This is the right half of a toy robot's body. It carries the drive, a program ring and the brakes. 100,000 a year; indoor use.

Millimetres: (x rearward, y up) from the floor under the axle; z outward from the joint with the left half.

- Screws 2.3 × 8: (−21, 62), (82, 55), (−20, 39). The last also carries a gear with a 5.2 bore.
- Axle (0, 24): journal 6 at z 30, tapering to 5.7 at z 44; gear rim 23.05, to z 9.
- Gearbox: 3.4 pins (28, 35), (58, 50); 4 stud (58.1, 64), to z 21.8, sharing 60 N.
- Ring, 17 wide, centre (27.5, 101): clip pivots 2.2, radius 44, at 222° and −31°, z 7.9; separate struts close their seats.
- Brake: slider slot 6.4 at x 20, kept on by a flanged screw 2.3 × 8 (20, 32); link pin 3 (−3, 61).
- Arch bore 4.6 (88, 93); latch root (84, 81.5), −34°.
- Tool sockets 3.94: (−27, 76), (−33.5, 47), (−32, 29.5), (−22, 22).
- Belly pins 3: (19, 23.2), (30, 23.2).
- Board 25 × 1.6, 17 high: (82.5, 68.5). Through the rear wall: switch lever 1.5 high, sweeping 4 across, at y 64.9; plug at y 72.1, whose socket, 5.9 wide and 4.5 high, stands 0.7 into the wall.
- Nose window frame, 26.6 × 21.8, centred at y 41.5.

So many shafts and pins must line up that one moulding should locate them all. I use injection-moulded ABS with walls of mostly 1.6 mm. Every seat opens inward or outward, so the mould needs no side cores.

The axle runs in a cup. Its 23.2 mm bore carries the gear's rim, and a sleeve from z 30 to 43.8 carries the journal, which spreads the two supports along the axle.

The gearbox pins pass through 3.5 mm holes in the wall. The stud gets a blind socket 3 mm deep in a 6.6 mm boss; it enters by 2.4 mm, so the 60 N isn't left to the gearbox end alone.

Clip pivots drop into 2.4 mm wide seats from inside, where the struts close them. Outside, a guide block and two rails lead the brake slider. The four tool posts have ribbed lands 2.5 mm long that grip their sockets, then taper for easy entry.

The model, in build123d:

```python
"""Chassis right. It lies on the -Z side of the joint, so the brief's z is -Z here; chassis_side() is drawn with Z outward, then mirrored."""

import functools
import math
from build123d import *

def polar(radius, angle, about=(0, 0)):
    return about[0] + radius * math.cos(math.radians(angle)), about[1] + radius * math.sin(math.radians(angle))


def bearing(a, b):
    return math.degrees(math.atan2(b[1] - a[1], b[0] - a[0]))


def apex(a, from_a, b, from_b, hand=1):
    """The point at these distances from a and b, to the left (1) or right (-1) of the line from a to b."""
    base = math.dist(a, b)
    return polar(from_a, bearing(a, b) + hand * math.degrees(math.acos((base**2 + from_a**2 - from_b**2) / (2 * base * from_a))), a)


WALL, RIB = 1.6, 1.2
DRAFT, FINE = 1, 0.6  # degrees: open walls; deep walls, ribs and bores
PLAY, GAP, TIGHT, LEAD, GRIP = 0.2, 0.2, 0.06, 0.3, 2.5  # running fit, end float, press fit, lead-in, a press fit's straight land
CRUSH, CRUSH_D = 0.07, 0.6  # crush ribs bring a press fit to 0.2, twice what a moulding strays
SCREW_L = 8
PILOT = 1.8
HEAD_ROOM = 5.2
POST_D, POST_BOSS = 4, 7  # the kit's plug-on posts
WHEEL_D = 48
TYRE_IN = 44
AXLE = (0, WHEEL_D / 2)
CUP_D, CUP_BORE, CUP_IN, CUP_OUT, SLEEVE_IN = 25.6, 23.2, 5, 38, 30
JOURNAL_D = 6
SLEEVE_D = 9
RING = (27.5, 101)
GROOVE_R = (29.5, 33)
RING_HALF = 8.5
PEG_R = 48
CLIP_ANGLES = (222, -31)
CLIP_PIVOT = 44
CLIP_W = 9
CLIP_OUT = 11
CLIP_PIN = 2.2
RING_PLAY = 0.15
CLIP_AXIS = 7.9
STRUT_NECK = (2, 1.2)
STRUT_HEAD = 3
ARM_FROM, ARM_TO, ARM_W, ARM_IN, ARM_OUT, BRIDGE, END_WALL = 35, 58, 17, 9.5, 17, (42.5, 46), 56.5
M = 1
PINION = 10
RING_T = 78
RING_IDLER_T = 18
RING_DRIVE_T = 34
AXLE_T = 26
NOSE_T = 24
SUN = (28, 35)
RING_DRIVE = (58, 50)
RING_IDLER = apex(RING, (RING_T + RING_IDLER_T) / 2, RING_DRIVE, (RING_IDLER_T + PINION) / 2)
NOSE_GEAR = polar((AXLE_T + NOSE_T) / 2, 143, AXLE)
DRIVE_POST = 3.4
SCREW_POST = 5
IDLER_STUD, STUD_SOCKET = 4, 3  # the idler's post runs on into the right chassis side, which keeps it upright when the ring is held
IDLER_HALF = 2
DRIVE_Z = (11.8, 15)
DRIVE_BORE = 9
HALF, BOX_HALF, HORN_HALF, PAN_HALF = 24, 13, 8.7, 6.6
SEAM = 20  # between the chassis sides and the belly
SIDE_OUTLINE = [(-40, 22), (-28, 22), (-28, 52), (2, 56), (13, 52.5), (6, 33), (6, SEAM), (55.5, SEAM), (55.5, 27), (49, 32), (50, 36.3), (62.4, 44.4), (73, 55),
                (81, 66), (79, 70), (70, 64), (62, 68.5), (42, 66.5), (36, 58), (9, 58), (1, 64), (-3.6, 66.2), (-11.2, 59.5), (-19.8, 69), (-25, 69), (-25, 60), (-40, 60)]
FLANK_RIBS = [(51.6, 49.7), (56.9, 53.5), (61.8, 56.4)]
FLANK_OUTLINE = [(46, 34), ((66, 48.7), (79.6, 66)), (77.5, 68), (69, 60), ((59, 55.5), (46, 46))]
BOX_OUTLINE = [(72, 56), (82, 50), (91, 59), (91, 85), (81, 85), (80, 78.5), (72, 65)]
PAN_OUTLINE = [(-29, 22), (-24, 18), (-13, 15), (-8, 27), (-15, 41), (-23, 43), (-27, 30)]
NOSE_X, NOSE_R, WINDOW_Z, WINDOW_HALF = -40, 9, (28, 55), 11
FRONT_SCREW = (-21, 62)
REAR_SCREW = (82, 55)
BRACKET_POSTS, OUTRIGGER_POSTS = [(-27, 76), (-33.5, 47)], [(-32, 29.5), (-22, 22)]
BELLY_PINS, BELLY_PIN_D = [(19, 23.2), (30, 23.2)], 3
BOARD_X, BOARD_Z, BOARD_W, BOARD_H, BOARD_T = 82.5, 68.5, 25, 17, 1.6
SWITCH_AT = (0, -3.6)
SOCKET_AT = (0, 3.6)
BRAKE_X = 20
BRAKE_FLOAT = 0.1
LINK_ROOT = (-3, 61)
SLIDER_IN = 28
SLIDER_OUT = 39.5
BRAKE_LINK_IN = 26
GUIDE_Z, GUIDE_W, CHEEK_Z, SPRING_TOP, BRAKE_PIN_D = (28, 36), 6, (44, 48), 47.5, 3
BARREL_W, BARREL_Z, SPRING_IN = 9.8, (22, 50), 34
HINGE = (88, 93)
HINGE_D = 4.4
TAB_AT = (84, 81.5)
TAB_ANGLE = -34
TAB_W = 4.4
TAB_ROOT = (6.2, 9)
TAB_STALK = 1.2
LEVER_ROOM = 12


def disc(at, d):
    return Sketch([Face(Wire.make_circle(d / 2, Plane(origin=(*at, 0))))])


def patch(points, r=0):
    with BuildSketch() as sketch:
        area = sum(a[0] * b[1] - a[1] * b[0] for a, b in zip(points, [*points[1:], points[0]]))
        Polygon(*(points if area > 0 else points[::-1]), align=None)
        if r:
            fillet(sketch.vertices(), r)
    return sketch.sketch


def oblong(x0, x1, y0, y1, r=0):
    return patch([(x0, y0), (x1, y0), (x1, y1), (x0, y1)], r)


def strip(a, b, width):
    with BuildSketch() as sketch:
        with Locations(Location(((a[0] + b[0]) / 2, (a[1] + b[1]) / 2), bearing(a, b))):
            SlotCenterToCenter(math.dist(a, b), width)
    return sketch.sketch


def curved(*steps):
    """An outline through points; a pair of points is an arc through the first to the second."""
    with BuildSketch() as sketch:
        with BuildLine():
            last = steps[0]
            for step in (*steps[1:], steps[0]):
                if isinstance(step[0], tuple):
                    ThreePointArc(last, *step)
                    last = step[1]
                elif math.dist(last, step) > 1e-6:
                    Line(last, step)
                    last = step
        make_face()
    return sketch.sketch


def inset(outline, by=WALL):
    with BuildSketch() as sketch:
        add(outline)
        offset(amount=-by, kind=Kind.INTERSECTION)
    return sketch.sketch


def prism(outline, z0, z1, lean=DRAFT):
    """The outline at z0, drawn to z1; it narrows on the way by the draft."""
    solids = []
    for face in outline.faces():
        solid = Solid.extrude(Pos(Z=z0) * face, (0, 0, z1 - z0))
        walls = [f for f in solid.faces() if abs(f.normal_at().Z) < 0.5]
        solids.append(solid.draft(walls, Plane((0, 0, z0), z_dir=(0, 0, z1 - z0)), lean) if lean else solid)
    return Part(solids)


def pad(outline, z0, z1, lean=DRAFT):
    add(prism(outline, z0, z1, lean))


def pocket(outline, z0, z1, lean=DRAFT):
    add(prism(outline, z0, z1, lean), mode=Mode.SUBTRACT)


def pin(at, d, z0, z1, lean=0):
    """A round pin with a lead-in at its tip, z1."""
    body = prism(disc(at, d), z0, z1, lean).solid()
    add(body.chamfer(LEAD, None, body.edges().filter_by(GeomType.CIRCLE).sort_by_distance((*at, z1))[:1]))


def hole(at, d, z0, z1):
    pocket(disc(at, d), z0, z1, 0)


def crush_ribs(outline, z0, z1, way=-1, proud=CRUSH):
    """Ribs along a hole (-1) or a pin (1): three or six round a circle, or one on every other flat."""
    edges, middle, count = outline.wire().order_edges(), tuple(outline.center())[:2], 3 if outline.area < 100 else 6
    sunk = lambda p: tuple(p - (p - Vector(middle)).normalized() * way * (CRUSH_D / 2 - proud))[:2]
    if len(edges) == 1:
        ribs = [disc(sunk(edges[0] @ (k / count)), CRUSH_D) for k in range(count)]
    else:
        ribs = [Location(at, bearing(middle, at)) * oblong(-CRUSH_D / 2, CRUSH_D / 2, -0.2, 0.2) for at in (sunk(edge @ 0.5) for edge in edges[::2])]
    pad(Sketch(ribs), z0, z1, 0)


def post(at, d, z0, z1):
    """A pin that is pressed home: a straight, ribbed land, then draft."""
    land = z0 + math.copysign(GRIP, z1 - z0)
    pad(disc(at, d), z0, land, 0)
    pin(at, d, land, z1, 2)
    crush_ribs(disc(at, d), z0, land - math.copysign(LEAD, z1 - z0), 1)


def socket(outline, z0, z1, lean=FINE):
    land = z0 + math.copysign(GRIP, z1 - z0)
    pocket(outline, z0, land, 0)
    pocket(outline, land, z1, lean)


def grip(outline, z0, z1, proud=CRUSH):
    """A ribbed hole that a plain pin is pressed into."""
    if abs(z1 - z0) > 2 * GRIP:
        socket(outline, z0, z1)
    else:
        pocket(outline, z0, z1, 0)
    crush_ribs(outline, z0, z1, -1, proud)


def pilot(at, z0, z1):
    pocket(disc(at, PILOT + 0.05), z0, z1, FINE)


def gusset(at, angle, reach, z0, z1):
    """A rib that stands up to z1 at this point, and slopes away to z0."""
    slope = Plane.XZ * prism(patch([(0, z0), (reach, z0), (0, z1)]), -RIB, RIB, 0)
    add(Location(at, angle) * (slope & prism(oblong(-1, reach + 1, -RIB / 2, RIB / 2), z0, z1, FINE)))


def rounded(solid, edges, r):
    return solid.solid().fillet(r, edges)


def top_edges(solid):
    return solid.faces().sort_by(Axis.Z)[-1].outer_wire().edges()


def radial(angle):
    """From a clip's own frame (X along the ring's radius) to the side view."""
    return Location(RING, angle)


@functools.cache
def chassis_side():
    """What both sides share, drawn as the left one."""
    inner = HALF - WALL
    plate = patch(SIDE_OUTLINE)
    skin, room = prism(plate, 0, HALF, FINE), prism(inset(plate), 0, inner, FINE)
    skin, room = (rounded(s, top_edges(s).sort_by(Axis.X)[:1], r) for s, r in ((skin, NOSE_R), (room, NOSE_R - WALL)))
    flank = curved(*FLANK_OUTLINE)
    bulge, shroud = prism(flank, inner, HALF + 3, 3), disc(AXLE, M * AXLE_T + 6.6)
    with BuildPart() as side:
        add(skin)
        add(bulge.solid().chamfer(2.2, None, top_edges(bulge).sort_by(SortBy.LENGTH)[-1:]))  # crowned rear flank
        pad(patch(BOX_OUTLINE), 0, BOX_HALF, FINE)  # switch box
        pad(strip((HINGE[0] - 1.5, 82), HINGE, 8.4), 0, HORN_HALF, FINE)  # horn for the arch
        pad(disc(FRONT_SCREW, 9.4), 0, HALF, FINE)
        pad(patch([(-21.5, 68.6), (-17, 65.4), (-14.7, 58.6), (-24.4, 57.2), (-24.7, 63)]), HALF, HALF + 0.4, 30)  # facet round the front screw
        for _, y in (BRACKET_POSTS[1], OUTRIGGER_POSTS[0]):  # the nose blends into the posts' seats
            pad(Pos(NOSE_X, y) * curved((0.6, 0), ((3.4, 3.2), (9.5, 4.4)), (9.5, -4.4), ((3.4, -3.2), (0.6, 0))), HALF - 7, HALF, 7)
        for at in FLANK_RIBS:
            gusset(at, 128, 4.6, HALF, HALF + 2.8)
        pad(strip((46.9, 59), (52.4, 61.4), 1.4), HALF, HALF + 1.5, 3)
        pad(disc((39, 38.7), 4) - disc((39, 38.7), 1.8), HALF, HALF + 1.5, 3)
        for angle in CLIP_ANGLES:  # clip arms
            arm = patch([(ARM_FROM, -ARM_W / 2 + 1.5), (ARM_FROM + 1.5, -ARM_W / 2), (ARM_TO, -ARM_W / 2), (ARM_TO, ARM_W / 2), (ARM_FROM + 1.5, ARM_W / 2), (ARM_FROM, ARM_W / 2 - 1.5)])
            pad(radial(angle) * arm, ARM_IN, ARM_OUT)
        pad(strip(BRACKET_POSTS[0], (-23.2, 68.4), 2.6), LEVER_ROOM, HALF - 3, FINE)  # web to the top tool post
        add(room, mode=Mode.SUBTRACT)
        pocket(inset(flank, 2.6) - disc(RING_DRIVE, DRIVE_BORE + 3.6), inner, HALF, 0)
        pocket(inset(patch(BOX_OUTLINE)), 0, BOX_HALF - WALL, FINE)
        pocket(strip((HINGE[0] - 0.8, 87.6), HINGE, 4.4), 0, HORN_HALF - WALL, FINE)
        pad(patch([(73.2, 66), (80.4, 66.2), (81.6, 73), (78.3, 74.5)]), BOX_HALF - 1, HALF - 0.5)  # gussets tie the rear clip arm and the switch box to the flank
        pad(radial(CLIP_ANGLES[1]) * oblong(CLIP_PIVOT + 2.6, ARM_TO - 0.4, -ARM_W / 2 - 2.2, 2.3 - ARM_W / 2), ARM_IN, inner - 0.4)
        pocket(patch([(76.2, 67.6), (78.9, 67.6), (79.8, 72), (78.7, 72)]), ARM_IN, inner - 1)
        # The walls give way to the ring, the gears and the gearbox
        pocket(disc(RING, 2 * PEG_R + 3), 0, ARM_IN, FINE)
        pocket(patch([(3, 30), (3, 53.5), (12, 62), (40, 69), (62.5, 69.4), (70, 64.6), (70, 58), (60, 47)]) + disc(RING_DRIVE, M * RING_DRIVE_T + 4), 0, DRIVE_Z[1] + 0.8, FINE)
        pocket(patch([(4, 18), (58, 18), (69, 49), (66, 52), (14, 40), (4, 30)]), 0, inner, FINE)
        pocket(oblong(-31, -26, 25, 50), 0, inner - 2, FINE)
        pocket(oblong(NOSE_X - 1, NOSE_X + 3, *WINDOW_Z), 0, WINDOW_HALF, FINE)
        for y0, y1 in ((23, WINDOW_Z[0] - 1.4), (WINDOW_Z[1] + 1.4, 59)):  # ribs behind the window frame
            pad(oblong(NOSE_X + 3.3, NOSE_X + 4.8, y0, y1), 21.6, 0, FINE)
        # Pan under the axle gear, and the axle's cup
        pan = patch(PAN_OUTLINE) + (shroud & patch([(-20, 0), (10, 0), (10, 19), (-20, 28)]))
        pad(pan, 0, PAN_HALF)
        pocket(inset(shroud) + disc(NOSE_GEAR, M * NOSE_T + 4) + patch([(-26.6, 22.6), (-23.2, 19.4), (-12, 16.4), (-10, 27), (-25, 30)]), 0, CUP_IN)
        cup = prism(disc(AXLE, CUP_D + 0.6), CUP_IN, CUP_OUT, FINE)
        add(rounded(cup, top_edges(cup), 1.5))
        pocket(disc(AXLE, CUP_BORE), CUP_IN, CUP_OUT - WALL, FINE)
        pad(disc(AXLE, SLEEVE_D), CUP_OUT - WALL, SLEEVE_IN, FINE)
        pad(disc(AXLE, SLEEVE_D), CUP_OUT, TYRE_IN - GAP)
        pocket(disc(AXLE, JOURNAL_D + PLAY), SLEEVE_IN, TYRE_IN, FINE)
        # Posts for the tool sockets
        for at, z in ((BRACKET_POSTS[0], LEVER_ROOM), (OUTRIGGER_POSTS[1], 0)):
            pad(disc(at, POST_BOSS + 0.4), z, HALF, FINE)
            pocket(disc(at, POST_D + 0.4), z, inner, FINE)
        for at in BRACKET_POSTS + OUTRIGGER_POSTS:
            post(at, POST_D, HALF, HALF + 4)
        # Seats of the clips
        for angle in CLIP_ANGLES:
            across = (-CLIP_W / 2 - 0.4, CLIP_W / 2 + 0.4)
            pad(radial(angle) * oblong(END_WALL - 0.5, ARM_TO, -5.6, 5.6), 0, ARM_IN + 0.5, FINE)  # the end wall carries the strut
            pad(radial(angle) * oblong(CLIP_PIVOT - 2.5, CLIP_PIVOT + 2.5, 0.1 - ARM_W / 2, ARM_W / 2 - 0.1), ARM_IN, CLIP_AXIS - 1, 0)  # cheeks for the pivot
            pocket(radial(angle) * oblong(ARM_FROM - 1, END_WALL, *across), 0, CLIP_OUT + 2.4, FINE)
            pocket(radial(angle) * oblong(ARM_FROM - 1, BRIDGE[0], across[0] - 0.1, across[1] + 0.1), ARM_OUT, CLIP_OUT, FINE)
            pocket(radial(angle) * oblong(BRIDGE[1], END_WALL, *across), ARM_OUT, CLIP_OUT, FINE)
            for way in (1, -1):  # fingers guide the ring's faces
                pad(radial(angle) * oblong(GROOVE_R[0] + 1.5, ARM_FROM + 2, *sorted((way * (across[1] + 0.25), way * (ARM_W / 2 - 1.4)))), RING_HALF + RING_PLAY, CLIP_OUT, 0)
            seat = (CLIP_PIN + PLAY) / 2
            pocket(radial(angle) * oblong(CLIP_PIVOT - seat, CLIP_PIVOT + seat, 1.2 - ARM_W / 2, ARM_W / 2 - 1.2), CLIP_AXIS - 1, CLIP_AXIS + seat, 0)
        # Brake guide and link post
        guide = oblong(BRAKE_X - GUIDE_W / 2 - 0.1, BRAKE_X + GUIDE_W / 2 + 0.1, *GUIDE_Z)
        pad(guide, HALF, SLIDER_OUT + GAP, FINE)
        pocket(inset(guide), inner, SLIDER_OUT - SCREW_L - 2, FINE)
        pilot((BRAKE_X, sum(GUIDE_Z) / 2), SLIDER_OUT + GAP, SLIDER_OUT - SCREW_L - 0.6)
        for way in (1, -1):  # rails under the slider, and cheeks beside it
            rail, cheek = BRAKE_X + way * 4.3, BRAKE_X + way * (BARREL_W + PLAY + WALL) / 2
            pad(oblong(rail - 0.7, rail + 0.7, BARREL_Z[0], BARREL_Z[1] + 1), HALF, SLIDER_IN - BRAKE_FLOAT)
            pad(oblong(cheek - WALL / 2 - 0.03, cheek + WALL / 2 + 0.03, *CHEEK_Z), HALF, SLIDER_IN + 3.5, FINE)
        pad(oblong(BRAKE_X - 0.7, BRAKE_X + 0.7, GUIDE_Z[1] - 0.5, SPRING_TOP - 0.5), HALF, SPRING_IN - 2.6, FINE)  # keeps the spring in its pocket
        pad(disc(LINK_ROOT, 6), HALF, BRAKE_LINK_IN - BRAKE_FLOAT)
        grip(disc(LINK_ROOT, BRAKE_PIN_D - TIGHT), BRAKE_LINK_IN - BRAKE_FLOAT, inner)
        # Arch pivot, latch root, board slot, switch and socket openings, belly pins
        pin(HINGE, HINGE_D, HORN_HALF, HORN_HALF + 7, FINE)
        root = Location(TAB_AT, TAB_ANGLE) * oblong(-TAB_STALK / 2, 1.5 * TAB_STALK, -TAB_W / 2, TAB_W / 2)
        pad(inset(root, -1.4), BOX_HALF - WALL, TAB_ROOT[0] - RIB)
        pocket(inset(root, -0.12), BOX_HALF, TAB_ROOT[1])  # its front wall backs the stalk against the hook's pull
        pocket(inset(root, TIGHT / 2), *TAB_ROOT, 0)
        pocket(oblong(BOARD_X - 0.1, BOARD_X + BOARD_T + 0.1, BOARD_Z - BOARD_H / 2 - 0.1, BOARD_Z + BOARD_H / 2 + 0.1), BOX_HALF - WALL - 1, BOARD_W / 2 + 0.1, 0)
        for (_, up), high, half in ((SWITCH_AT, 2.8, 2.6), (SOCKET_AT, 5.4, 3.4)):
            pocket(oblong(88, 92, BOARD_Z + up - high / 2, BOARD_Z + up + high / 2), 0, half)
        for at in BELLY_PINS:
            hole(at, BELLY_PIN_D + 0.1, inner, HALF)
        pocket(disc(RING_DRIVE, 6.4), HALF + 3, HALF, 0)
        # Screw bosses
        pad(disc(FRONT_SCREW, 8.6), inner, 0, FINE)
        pad(disc(REAR_SCREW, 7.6), BOX_HALF - WALL, 0, FINE)
        for angle in CLIP_ANGLES:  # the strut's neck lies in a notch, and its head behind the wall
            half = STRUT_NECK[0] + PLAY / 2
            pocket(radial(angle) * oblong(END_WALL - 1, ARM_TO + 0.5, -half, half), 0, STRUT_NECK[1] + 0.05, 0)
            pocket(radial(angle) * oblong(ARM_TO, ARM_TO + 1.4, -half, half), 0, STRUT_HEAD + GAP)
    return side.part


with BuildPart() as side:
    add(mirror(chassis_side(), Plane.XY, mode=Mode.PRIVATE))
    pad(disc(NOSE_GEAR, 8), -CUP_IN, -IDLER_HALF - GAP)
    pin(NOSE_GEAR, SCREW_POST + 0.05, -IDLER_HALF - GAP, IDLER_HALF + GAP, FINE)
    pilot(NOSE_GEAR, IDLER_HALF + GAP, -CUP_IN)
    for at, top in ((FRONT_SCREW, HALF + 0.4), (REAR_SCREW, BOX_HALF)):
        pilot(at, 0, -7)
        pocket(disc(at, HEAD_ROOM), -top, -7 - WALL, FINE)
    for at in (SUN, RING_DRIVE):
        hole(at, DRIVE_POST + 0.1, WALL - HALF, -HALF)
    mouth = WALL + STUD_SOCKET - HALF
    pad(disc(RING_IDLER, IDLER_STUD + 2.6), WALL - HALF, mouth)  # socket for the idler's stud
    pocket(disc(RING_IDLER, IDLER_STUD + 0.1), mouth, WALL - HALF, FINE)

result = side.part
```
